A gripper's mounting disc has to sit centrally on robots with different centring bores. A separate, exchangeable piece does the centring, and this is the one for the 31.5 mm bore. Datum: the tool axis at the disc's upper face, z = 0.

- Robot above: bore 31.5 H7, 6 mm deep.
- Disc below: a 10 mm hole on the axis, and two M2.5 threads, 4 mm deep, at x = ±7.5.
- A domed screw head stands in that 10 mm hole. Its top is at z = -1.55, and it is 5.7 mm across at z = -2.
- Nothing may stand above this piece's own top face.
- The wrist bolts carry the working load; this piece only locates.
- Quantity: 200 a year, used indoors.

Two diameters decide this piece: the one in the robot and the one in the disc. Both are turned in one chucking so that they run true to each other. The load is only that of locating, so 6061-T6 is enough.

The large diameter is 31.48 mm, a g6 fit in the robot's bore, and stands 4 mm high with a 0.5 mm lead-in. The pilot is 9.96 mm across and 2 mm long.

The pilot's end would meet the domed screw head below, so a 7.5 mm hole runs through the middle and clears the dome by 0.5 mm all round. Two counterbores, 5 mm across and 2.7 mm deep, sink the 2.5 mm high M2.5 heads below the top face. They leave 1.3 mm of metal under each head, so a 5 mm screw reaches 3.7 mm into the 4 mm thread.

CAD program (CadQuery, mm):

```python
"""Centring boss."""

import cadquery as cq

EDGE = 0.3  # broken edges
LEAD_IN = 0.5
CLEAR = {2.5: 2.9, 3: 3.4, 4: 4.5, 5: 5.5, 6: 6.6}  # clearance holes
BOSS_D, BOSS_H, BOSS_HOLE = 31.5, 4, 7.5
BOSS_PILOT_D, BOSS_PILOT_H = 10, 2
BOSS_SCREW = 2.5
BOSS_SCREW_X = 7.5
BOSS_SINK_D = 5
BOSS_SINK = 2.7
FIT, G6 = 0.04, 0.02  # play of a pilot and of the g6 boss, taken off the shaft


boss = (
    cq.Workplane("XY")
    .circle((BOSS_D - G6) / 2)
    .extrude(BOSS_H)
    .faces("<Z")
    .workplane()
    .circle((BOSS_PILOT_D - FIT) / 2)
    .extrude(BOSS_PILOT_H)
)
boss = boss.faces(">Z").edges().chamfer(LEAD_IN)
boss = boss.faces("<Z").edges().chamfer(EDGE)
boss = (
    boss.faces(">Z")
    .workplane(origin=(0, 0, BOSS_H))
    .hole(BOSS_HOLE)
    .faces(">Z")
    .workplane(origin=(0, 0, BOSS_H))
    .pushPoints([(-BOSS_SCREW_X, 0), (BOSS_SCREW_X, 0)])
    .cboreHole(CLEAR[BOSS_SCREW], BOSS_SINK_D, BOSS_SINK)
)

result = boss
```
